At the foot of a testing machine's column, this part ties the ball screw's bearing housing to the column's tube. Datum: screw axis and deck surface; y to the rear, in mm.

- Above: a tube 150 wide with 6 mm walls, from y -39 to 61, its lower end at height 25. There its front is open over a width of 131, which clears the heads of the deck screws.
- Housing from below: spigot 56, flange 78, six M5 screws on a 66 circle.
- Deck: M10 screws at (±43, -31.5) and (±30, 42); 6 mm dowels at (±55, -12).
- Two stop posts stand on top at (±47, 1), each held by an M10 screw whose head may not touch the deck.
- Side covers 157 apart: M4 at y 2 and 54, height 12.5. Bellows strip in front, at y -54: M4 at x ±42.5, height 13.5.
- A test pulls the housing up with 4.9 kN. If the limits fail, the drive stalls at 9.6 kN: downward against both posts, or upward against two more under the tube's head, which pushes the housing down.
- The housing must stand square to the guide rails.
- 200 a year.

The housing pulls upward in every tension test, so its flange bears on this plate's underside and the M5 threads only hold it there and take reversed loads.

I mill the plate from S235, which welds well to the tube: 157 x 121 x 25 mm. Underside, 56 H7 bore and dowel holes are finished after welding, because the heat would pull them out of square with the rails.

The worst load is the upward stall, in which the six M5 screws pull the plate's middle down with 1.6 kN each while the tube holds its sides. Taken as if it all acted in the middle, between tube walls 72 mm to each side, it gives 4,800 x 72/(55 x 25 x 25/6) = 60 N/mm2, about a quarter of the yield strength of S235. The 55 mm is what bore and M5 threads leave of the plate's depth.

The 25 mm also guide the spigot and leave 14 mm above the 11 mm counterbores that sink the post screws' heads. Covers and bellows screw into blind M4 threads in the edges, so they need no brackets. The dowel holes are 0.02 mm over size, to slip over pins fixed in the deck.

The model, in build123d:

```python
"""Column foot. The screw axis stands at x = 0, y = 60; z = 0 is the deck surface."""

import math
from build123d import *

UP = (0, 0, 1)
RIGHT = (1, 0, 0)
REAR = (0, 1, 0)
SIDES = (-1, 1)
ON_FACE = (Align.CENTER, Align.CENTER, Align.MIN)
PITCH = {3: 0.5, 4: 0.7, 5: 0.8, 6: 1, 8: 1.25, 10: 1.5, 12: 1.75}
CLEAR = {3: 3.4, 4: 4.5, 5: 5.5, 6: 6.6, 8: 9, 10: 11, 12: 13}
SHEET = 1.5
DRILL_POINT = 140
DOWEL_D = 6
DOWEL_FIT = 0.02
COLUMN_W = 160
COLUMN_D = 130
SIDE_X = COLUMN_W / 2
INSIDE_X, INSIDE_FRONT, INSIDE_REAR = SIDE_X - SHEET, 6, COLUMN_D - 2 * SHEET
SCREW_Y = 60
COLUMN_FOOT_T = 25
WAY_X = 47
STOP_POSTS = [(s * WAY_X, 61) for s in SIDES]
POST_BOLT_BORE = 18
POST_BOLT_SINK = 11
COLUMN_BOLTS = [(s * x, y) for x, y in ((43, 28.5), (30, 102)) for s in SIDES]
COLUMN_DOWELS = [(s * 55, 48) for s in SIDES]
COVER_THREAD = 10
STRIP_THREAD = 9
HOUSING_THREAD = 14
COVER_SCREW_Y = (62, 114)
FOOT_SCREW_X, FOOT_SCREW_Z = 42.5, 13.5
HOUSING_D = 56
HOUSING_CIRCLE = 66
HOUSING_ANGLES = range(30, 360, 60)


def facing(point, way):
    """The place at a point, with its z axis along a way."""
    return Plane(origin=point, x_dir=REAR if abs(way[0]) == 1 else RIGHT, z_dir=way).location


def on_circle(d, angles, x=0, y=0):
    return [(x + d / 2 * math.cos(math.radians(a)), y + d / 2 * math.sin(math.radians(a))) for a in angles]


def at_height(places, z):
    return [(x, y, z) for x, y in places]


def outline(corners, plane=Plane.XY):
    """A sketch through corners (u, v), or (u, v, radius) where they are rounded."""
    with BuildSketch() as sketch:
        with BuildLine():
            Polyline(*[c[:2] for c in corners], close=True)
        make_face()
        for u, v, radius in (c for c in corners if len(c) == 3):
            fillet(sketch.vertices().sort_by_distance((u, v, 0))[0], radius)
    return plane * sketch.sketch


def both_sides(corners):
    """A half outline and its mirror image about u = 0."""
    return corners + [(-c[0], *c[1:]) for c in reversed(corners)]


def bosses(places, way, d, length, mode=Mode.ADD):
    with Locations(*[facing(p, way) for p in places]):
        Cylinder(d / 2, length, align=ON_FACE, mode=mode)


def holes(places, way, d, depth):
    bosses(places, way, d, depth, Mode.SUBTRACT)


def tapped(places, way, d, depth):
    """Blind threads; the core hole runs on three pitches and ends in the drill's point."""
    core, drilled = d - PITCH[d], depth + 3 * PITCH[d]
    holes(places, way, d, depth)
    holes(places, way, core, drilled)
    with Locations(*[facing(p, way) * Pos(Z=drilled) for p in places]):
        Cone(core / 2, 0, core / 2 / math.tan(math.radians(DRILL_POINT / 2)), align=ON_FACE, mode=Mode.SUBTRACT)


def column_inside():
    x, clip = INSIDE_X, 3
    return outline(both_sides([(x - clip, INSIDE_FRONT), (x, INSIDE_FRONT + clip), (x, INSIDE_REAR - clip), (x - clip, INSIDE_REAR)]))


def edge_threads(cover_z, strip_x, strip_z):
    """The M4 threads for covers and bellows in the plate's edges, as (places, way, depth)."""
    sides = [([(s * INSIDE_X, y, cover_z) for y in COVER_SCREW_Y], (-s, 0, 0), COVER_THREAD) for s in SIDES]
    return sides + [([(s * strip_x, INSIDE_FRONT, strip_z) for s in SIDES], REAR, STRIP_THREAD)]


with BuildPart() as part:
    extrude(column_inside(), COLUMN_FOOT_T, UP)
    holes([(0, SCREW_Y, 0)], UP, HOUSING_D, COLUMN_FOOT_T)  # H7
    holes(at_height(COLUMN_BOLTS + STOP_POSTS, 0), UP, CLEAR[10], COLUMN_FOOT_T)
    holes(at_height(STOP_POSTS, 0), UP, POST_BOLT_BORE, POST_BOLT_SINK)
    holes(at_height(COLUMN_DOWELS, 0), UP, DOWEL_D + DOWEL_FIT, COLUMN_FOOT_T)
    tapped(at_height(on_circle(HOUSING_CIRCLE, HOUSING_ANGLES, 0, SCREW_Y), 0), UP, 5, HOUSING_THREAD)
    for places, way, depth in edge_threads(COLUMN_FOOT_T / 2, FOOT_SCREW_X, FOOT_SCREW_Z):
        tapped(places, way, 4, depth)

result = part.part
```
